A motor board lies between two plates in the tail of a rover's arm base and needs a cover against falling sand and knocks. Datum: x forward from the base's turning axis, y to the left from its middle, z up from its underside; mm.

- Plates: outer faces at y = ±63. Their top edges rise from z = 50 at x = −366 to z = 76 at x = −226.
- M3 threads in both plates: (−333, 75), in a lug that rises from the top edge to z = 80, and (−240, 65).
- Board: x = −340 to −260, top face at z = 66.6, parts up to 12 tall.
- Five leads of up to 5 mm enter from behind at z = 66, y = −30, −20, −1, 12 and 26.
- Motor leads leave forward, into the base.
- The cover must lift off with all leads plugged in.
- No load but handling. Two a year.

With leads plugged in front and rear, the cover has to come straight up. So the rear wall has five 7 mm slots that are open below, and the front is open altogether. That makes it a roof and not a seal, which is enough against falling sand.

For two a year I print it in PA12 powder. Sloping roof, sides and slots come out in one piece, without bending or a mould. The walls are 2.5 mm, stiff enough to handle.

The inside is 126.6 mm wide, 0.3 mm a side over the plates. Powder printing holds about ±0.4 mm on this width, so with 0.1 mm a side the hood could come out 0.2 mm narrower than the plates. With 0.3 mm it comes out at least 0.2 mm wider. The sides reach 14 mm below the plates' top edges and keep out sand that falls beside them. The roof slopes 34° to the rear but only 6° to the front, too flat for sand to run off. It can lie there until it is shaken off, or brushed off before the hood is lifted. What comes off the two ends falls between the plates, 34 mm ahead of the board and 26 mm behind it. The ridge lies over the rear of the board, and the roof's inside stays more than 15 mm above the board's face. Four M3 screws hold the hood, two a side. A shallow groove runs along each side.

The part in CadQuery (millimetres):

```python
"""Tail hood. x and y as in the brief; z = 0 lies 56 mm below the underside of the arm base."""

import cadquery as cq

CLEAR = {2.5: 2.9, 3: 3.4, 4: 4.5, 5: 5.5, 6: 6.6, 8: 9}
PLATE_T, CARRIER_HALF = 6, 57  # the plates' thickness; their inner faces, from the middle
CARRIER_OUTLINE = [(76, 56), (76, 73), (48, 101), (49, 161), (30, 178), (-385, 103), (-409, 89), (-399, 56)]
HOOD_OUTLINE, HOOD_WALL, HOOD_SKIRT = [(-366, 128), (-335, 149), (-226, 137)], 2.5, 14
HOOD_SCREWS, HOOD_SEAM_Z, HOOD_SEAM = [(-333, 131), (-240, 121)], 125.5, 0.8
HOOD_CABLE_Y, HOOD_CABLE_Z, HOOD_SLOT = (-30, -20, 12, 26, -1), 122, 7  # open below, so that the hood lifts off the plugged leads


def carrier_top(x):
    (x1, z1), (x0, z0) = CARRIER_OUTLINE[4:6]
    return z0 + (z1 - z0) * (x - x0) / (x1 - x0)


HOOD_HALF = CARRIER_HALF + PLATE_T + 0.3  # powder printing holds about 0.4 either way on the whole width

(x0, z0), ridge, (x1, z1) = HOOD_OUTLINE
roof = [(x1, z1), ridge, (x0, z0)]
hood = (
    cq.Workplane("XZ")
    .polyline([(x0, carrier_top(x0) - HOOD_SKIRT), (x1, carrier_top(x1) - HOOD_SKIRT), *roof])
    .close()
    .extrude(HOOD_HALF + HOOD_WALL, both=True)
)
cavity = (
    cq.Workplane("XZ")
    .polyline([(x0 - 1, 0), (x1 + 1, 0), (x1 + 1, z1 - HOOD_WALL), (ridge[0] + 1, ridge[1] - HOOD_WALL), (x0 + HOOD_WALL, z0 - 1.5),
               (x0 + HOOD_WALL, carrier_top(x0) + 1), (x0 - 1, carrier_top(x0) + 1)])
    .close()
    .extrude(HOOD_HALF, both=True)
)
screws = cq.Workplane("XZ").pushPoints(HOOD_SCREWS).circle(CLEAR[3] / 2).extrude(HOOD_HALF + HOOD_WALL, both=True)
seams = (
    cq.Workplane("XY", origin=((x0 + x1) / 2, 0, HOOD_SEAM_Z))
    .pushPoints([(0, side * (HOOD_HALF + HOOD_WALL)) for side in (-1, 1)])
    .box(x1 - x0, 2 * HOOD_SEAM, HOOD_SEAM)
)
slots = (
    cq.Workplane("YZ", origin=(x0, 0, 0))
    .pushPoints([(y, HOOD_CABLE_Z - HOOD_SKIRT) for y in HOOD_CABLE_Y])
    .slot2D(2 * HOOD_SKIRT + HOOD_SLOT, HOOD_SLOT, 90)
    .extrude(HOOD_WALL)
)

result = hood.cut(cavity).cut(screws).cut(seams).cut(slots)
```
